- Two a year, for the oil-filled electronics box of an underwater vehicle.
- It tops the box's welded aluminium walls and gives a removable lid its sealing face.
- Walls, measured outside: 243 mm between the ends, which are 6 mm thick, and 410 mm between the sides, which are 3 mm thick. Their tops lie in one plane.
- Lid: 4 mm aluminium on 1.5 mm rubber sheet. Both are cut to follow this part's outline and holes.
- A tray of 197 x 364 mm with corner radii of 10 mm must pass through, centred.
- The oil stands 0.15 bar over the sea outside; a valve opens at 0.25 bar.
- The lid comes off for service, so its fixings are used again and again.
- Sea water outside.

The walls are too thin to seal on or to hold threads, so a flat frame of 6061-T6 is welded on top. It is cut by laser from 12 mm plate, then drilled and tapped. Its outside is 243 x 410 mm, flush with the walls. The opening of 203 x 370 mm leaves the tray 3 mm all round, and the 20 mm band between them carries gasket and screws.

Twenty M4 screws sit 55 and 65 mm apart. At 0.25 bar the oil lifts the lid with 0.025 × 203 × 370 = 1,880 N, or 94 N a screw; the rest of their force squeezes the rubber.

The threads are blind, because a through hole would lead oil past the gasket along the screw. With 8 mm of thread, the drill's run-out and its point, a hole ends 11.1 mm down. That sets the 12 mm thickness.

CAD program (FreeCAD, mm):

```python
"""Box rim."""

import math
import FreeCAD as App
import Part
from FreeCAD import Vector

BOX_X0 = 402
BOX_X1 = 645
BOX_Y = 205
BOX_L = BOX_X1 - BOX_X0
RIM_T = 12
RIM_W = 20
PITCHES = {2: 0.4, 2.5: 0.45, 3: 0.5, 4: 0.7, 5: 0.8, 6: 1, 8: 1.25, 12: 1.75}
CORES = {2: 1.6, 2.5: 2.05, 3: 2.5, 4: 3.3, 5: 4.2, 6: 5, 8: 6.8, 12: 10.2}
RUN_OUT = 3  # pitches that a tap drill goes past its thread


def level(spots, z):
    return [Vector(x, y, z) for x, y in spots]


def tap(shape, points, m, depth, run_out=RUN_OUT):
    """Blind threads down from the points, with the tap drill's run-out and point."""
    core, deep = CORES[m] / 2, depth + run_out * PITCHES[m]
    tip = core * math.tan(math.radians(31))
    thread = Part.makeCylinder(m / 2, depth, Vector(0, 0, -depth))
    drilled = Part.makeCylinder(core, deep - depth, Vector(0, 0, -deep))
    point = Part.makeCone(0, core, tip, Vector(0, 0, -deep - tip))
    hole = thread.multiFuse([drilled, point])
    return shape.cut([hole.translated(p) for p in points])


def rounded_box(length, width, height, radius):
    """A box centred on z, with its upright edges rounded."""
    box = Part.makeBox(length, width, height, Vector(-length / 2, -width / 2, 0))
    upright = [e for e in box.Edges if e.BoundBox.ZLength > height / 2]
    return box.makeFillet(radius, upright)


LID_SCREWS = [(55 * i, 65 * k) for i in range(-2, 3) for k in range(-3, 4) if abs(i) == 2 or abs(k) == 3]
thickness = RIM_T

piece = rounded_box(BOX_L, 2 * BOX_Y, thickness, 3)
piece = piece.cut(rounded_box(BOX_L - 2 * RIM_W, 2 * (BOX_Y - RIM_W), thickness, 10))
piece = tap(piece, level(LID_SCREWS, thickness), 4, 8)  # blind, so that no thread passes the gasket by

result = piece.removeSplitter()
Part.show(result)
```
